Keep a drive chain's lower run off the floor of its housing, and take up slack. Datum: the floor, midway between two axles 167.5 mm apart.

Side walls stand 27 mm apart. The 05B chain (plates 7.1 mm high, 8.6 over the pins, 416 mm long) has its centre line 5.4 mm from one wall in half the places and 5.9 mm from the other wall in the rest. Its connecting clip stands 3.1 mm further out, toward the middle. Pulled straight, the lower run's underside is 1.5 mm up, the upper run's 27.4 mm. A new chain has about 1 mm to spare; half should stay for a warm hull. Wear adds up to 4 mm.

An M4 jack screw rises through the floor to 34 mm, 5 mm off the middle on the side away from the chain. Its nut stands 5.5 mm high. Grit, no oil. 1,200 a year.

An unoiled chain slides well on acetal, and 1,200 a year can be milled from sawn blocks without a mould.

The shoe starts 1 mm off the floor, with a crown 6.6 mm high. That lifts the run by 6.1 mm and uses about 0.45 mm of chain. Raised 13 mm more, it takes up nearly 5 mm: the wear, and the rest of the spare chain. From some 6 mm of rise, the upper run also rides on the shoe's top. With its 100 mm radius and 48 mm length, the crown alone would slope only 14° at its ends, but at full rise the chain leaves at about 16°. It would bear on two sharp end edges there, so both are rounded to a 2 mm radius. The rounding takes over from the crown at 13°, and the chain leaves from it.

The chain runs in a side slot 9.5 mm high and 14 mm deep, which clears the clip by at least 0.9 mm. A 4 mm bar above the slot lets the shoe keep its full 26.6 mm width there, so the walls stop it from cocking.

The screw's thread lies beside the chain, over a 10 mm bore for the nut. Turned round, the same piece serves a chain near either wall.

The model, in CadQuery:

```python
"""Chain shoe. Its underside lies on y = 0, and its slot opens toward +z; the bar over the chain keeps it from cocking between the walls."""

import math
import cadquery as cq

M4 = 4
SHEET = 6
SIDE_Y = 123
WALL_Y = 90
BAY_Y = WALL_Y - SHEET / 2
BEARING_W = 5
BEARING_FLANGE_T = 1
WHEEL_BEARING_W = 6
WHEEL_FLANGE_T = 1.5
SHORT_SPACER_L = 6
OUTER_SEAT_Y = SIDE_Y + SHEET / 2
SLEEVE_Y = OUTER_SEAT_Y + WHEEL_FLANGE_T  # outer face of an axle's outer bearing
CLIP_Y = BAY_Y - BEARING_FLANGE_T
CHAIN_W = 8.6
JOINER, JOINER_PLAY = 3.1, 0.9  # the connecting link's clip stands out beyond the pins, toward the middle of the chain room
TOOTH_W = 2.8
SPROCKET_ROOM = (CLIP_Y + BEARING_W, SLEEVE_Y - WHEEL_BEARING_W)  # between an axle's two bearings
OUTER_CHAIN_Y = SPROCKET_ROOM[1] - SHORT_SPACER_L - TOOTH_W / 2
CHAIN_ROOM_Y, CHAIN_ROOM_W = (SIDE_Y + WALL_Y) / 2, SIDE_Y - WALL_Y - SHEET
SHOE_L = 48
SHOE_W = CHAIN_ROOM_W - 0.4
SHOE_R, SHOE_CROWN, SHOE_SLOT, SHOE_BAR = 100, 6.6, 9.5, 4
SHOE_END_R = 2  # rounds the crown's end edges, where the chain leaves at full rise
SHOE_SLOT_DEEP = CHAIN_ROOM_Y + SHOE_W / 2 - (OUTER_CHAIN_Y - CHAIN_W / 2 - JOINER - JOINER_PLAY)  # the clip passes through the slot
SHOE_SCREW, SHOE_BORE, SHOE_BORE_DEEP, DRILL_POINT = 5, 10, 4.4, 118  # the screw stands off the middle, beside the chain


def shoe_band(outer, z=0):
    """The shoe's side view up to a height of its crown; the arcs have one centre."""
    r = SHOE_R + outer - SHOE_CROWN
    end = outer - r + math.sqrt(r**2 - (SHOE_L / 2) ** 2)
    return (
        cq.Workplane("XY", origin=(0, 0, z))
        .moveTo(-SHOE_L / 2, 0)
        .lineTo(SHOE_L / 2, 0)
        .lineTo(SHOE_L / 2, end)
        .threePointArc((0, outer), (-SHOE_L / 2, end))
        .close()
    )


SHOE_H = SHOE_CROWN + SHOE_SLOT + SHOE_BAR
slot_floor = SHOE_W / 2 - SHOE_SLOT_DEEP

# the part under the slot
crown = shoe_band(SHOE_CROWN, slot_floor).extrude(SHOE_SLOT_DEEP).edges("|Z").edges(">Y").fillet(SHOE_END_R)
slot = shoe_band(SHOE_CROWN + SHOE_SLOT, slot_floor).extrude(SHOE_SLOT_DEEP).cut(crown)

point = SHOE_BORE / 2 / math.tan(math.radians(DRILL_POINT / 2))
screw = cq.Workplane("XZ", origin=(0, 0, -SHOE_SCREW)).circle(M4 / 2).extrude(-2 * SHOE_H)
bore = (  # room for the lock nut
    cq.Workplane("XY", origin=(0, 0, -SHOE_SCREW))
    .polyline([(0, 0), (SHOE_BORE / 2, 0), (SHOE_BORE / 2, SHOE_BORE_DEEP), (0, SHOE_BORE_DEEP + point)])
    .close()
    .revolve(360, (0, 0, 0), (0, 1, 0))
)

shoe = shoe_band(SHOE_H).extrude(SHOE_W / 2, both=True).cut(slot).cut(screw).cut(bore)

result = shoe
```
